- This gear drives the sensor that reads how far a robot's arm is lifted sideways.
- Datum: the foot of its steel clamp hub, on the axis. The hub is 22 mm across, 17 long, with a 1.5 mm slit along +x.
- The hub's screw is already tight when the gear goes on from the far end. Its head, 7 mm across, is centred at x = 6.2, 5 mm up, and spans y = 3.2 to 7.2, so a corner stands outside the hub.
- A housing wall lies 0.6 mm below the foot and a cover 10 mm above it. The cover's cavity has a radius of 23.5 mm.
- Mating gear: module 1, 20°, 34 mm away, 5 to 8.5 mm up.
- Lift travel 123°; the 300° sensor should use 215° to 235°.
- Only sensor friction loads it. Twenty needed yearly.

At 34 mm centres the pair has 68 teeth. A split of 44:24 turns the sensor 226°; one tooth either way gives 212° or 241°, both outside the band. The tips reach 23 mm, 0.5 mm inside the cavity.

The teeth are 5 mm wide, from 4.5 to 9.5 mm above the foot, so they overlap the mating gear on both sides. Below them a 28 mm skirt runs down to the foot. With 0.6 mm under the skirt and 0.5 mm over the teeth, the gear cannot work its way off even if the press fit relaxes.

A notch 7.5 × 5 mm through the full height lets it slide past the screw's head. The bore is 0.08 mm tight, and a rib 1.2 mm deep in the hub's slit stops it turning. PETG printed flat, skirt upward, is enough for a load of sensor friction.

The model, in CadQuery:

```python
"""Lift gear. The underside of its teeth is on z = 0, 4.5 mm above the hub's foot; the skirt runs down to the foot at z = -4.5."""

from math import acos, cos, pi, radians, sin, tan
import cadquery as cq

LEAD = 0.5  # lead-in chamfer
MODULE, BACKLASH = 1, 0.2
LIFT_TEETH = (44, 24)
LIFT_GEAR_W = 5
HUB_D = 22
HUB_SLIT = 1.5
HUB_SCREW, HUB_SEAT, HUB_HEAD_ROOM = (6.2, 5), 3.2, 7.5  # M4 clamp screw: from the axis and from the hub's foot; its head from the slit's middle; its counterbore
HUB_TIGHT, HUB_RIB, SKIRT_D = 0.08, 1.2, 28  # a gear on a hub: interference, the depth of its rib in the slit, the lift gear's skirt
LIFT_GEAR_Z = 13.5
LIFT_HUB_Z = 9


def gear_outline(teeth):
    """Involute teeth of 20 degrees, one of them on +x."""
    pitch = MODULE * teeth / 2
    base, root, tip = pitch * cos(radians(20)), pitch - 1.25 * MODULE, pitch + MODULE
    involute = lambda r: tan(acos(base / r)) - acos(base / r)
    half = lambda r: (pi * MODULE - BACKLASH) / (4 * pitch) + involute(pitch) - involute(r)
    spot = lambda r, a: (r * cos(a), r * sin(a))
    outline = cq.Workplane("XY")
    for k in range(teeth):
        a = 2 * pi * k / teeth
        rise, fall = ([spot(r, a + way * half(r)) for r in (root, pitch, tip)] for way in (-1, 1))
        outline = outline.lineTo(*rise[0]) if k else outline.moveTo(*rise[0])
        outline = outline.threePointArc(*rise[1:]).lineTo(*fall[2]).threePointArc(fall[1], fall[0])
    return outline.close()


teeth = LIFT_TEETH[0]
width = LIFT_GEAR_W
skirt = LIFT_GEAR_Z - LIFT_HUB_Z

# it shuts the gear in between housing wall and cover; a notch passes the head of the clamp screw
notch = (
    cq.Workplane("XY")
    .box(HUB_HEAD_ROOM, 4 + 2 * LEAD, skirt + width, centered=(True, False, False))
    .translate((HUB_SCREW[0], HUB_SEAT - LEAD, -skirt))
)
rib = (
    cq.Workplane("XY")
    .box(HUB_RIB + LEAD, HUB_SLIT, width, centered=(False, True, False))
    .translate((HUB_D / 2 - HUB_RIB, 0, 0))
)

gear = (
    gear_outline(teeth)
    .extrude(width)
    .union(cq.Workplane("XY").circle(SKIRT_D / 2).extrude(-skirt))
    .faces("<Z")
    .workplane(origin=(0, 0, -skirt))
    .hole(HUB_D - HUB_TIGHT)
    .faces("<Z")
    .edges(cq.selectors.RadiusNthSelector(0))
    .chamfer(0.3)
    .cut(notch)
    .union(rib)
)

result = gear
```
